- Gives a heavy oven door's hinge screws something to hold in, behind thin sheet. Each of the two hinges needs one piece in the door and one in the frame: 1,200 a year.
- Datum: the middle screw of a hinge leaf, on the sheet's inner face.
- Hinge leaf: 85 mm long, outside the sheet, with M5 screws at -28, 0 and 28 mm along it.
- Sheet: 1.5 mm steel with clearance holes, coated after everything behind it is in place.
- The screws reach 5.5 mm past the sheet's inner face.
- Room: 21 mm to one side of the screw line, 31 mm to the other, 30 mm inward.
- The door weighs about 29 kg. Its centre is 343 mm from the pins and the hinges are 476 mm apart, so the upper is pulled, and the lower pressed, with 29 x 9.81 x 343 / 476 = 205 N.
- Screws are undone for service from outside only.

An M5 thread has a pitch of 0.8 mm, so the 1.5 mm sheet alone would offer fewer than two turns. A plate 5 mm thick offers six, and the screws, reaching 5.5 mm, use all of them. The 205 N acts at the pin, 30 mm from the screw line, and levers the leaf about its far edge, 12 mm beyond the line. The three screws together hold 205 x 42 / 12 = 718 N, 239 N each, which is little for an M5 thread in 5 mm of steel.

Loose nuts could not be reached once door and shell are closed. The plate is therefore welded to the sheet, and the screws can be removed from outside. S235 welds well to the sheet and takes the same powder coat; the threads are masked.

It measures 24 x 85 mm. The length matches the hinge leaf, so the pull spreads over the same stretch of sheet, with 14.5 mm of metal beyond the end screws. The width leaves 12 mm either side of the screw line, well inside the 21 mm available.

The outline is laser cut, then the three holes are drilled and tapped. The plate is symmetrical, so it cannot be welded in the wrong way round.

CAD program (build123d, mm):

```python
"""Hinge plate."""

from collections import namedtuple
from build123d import *

HINGE = namedtuple("Hinge", "length knuckle leaf t hole_y hole_z hole")
DOOR_HINGE = HINGE(85, 16, 42, 3, 30, (-28, 0, 28), 5.5)
HINGE_PLATE_T = 5
UP = (Align.CENTER, Align.CENTER, Align.MIN)
CUT = Mode.SUBTRACT


def holes(places, d, frame=Location()):
    """Holes under fasteners, in a piece that stands at `frame`."""
    with Locations([frame.inverse() * p for p in places]):
        Cylinder(d / 2, 30, mode=CUT)


with BuildPart() as plate:
    Box(24, DOOR_HINGE.length, HINGE_PLATE_T, align=UP)
    holes([Pos(0, z) for z in DOOR_HINGE.hole_z], 5)

result = plate.part
```
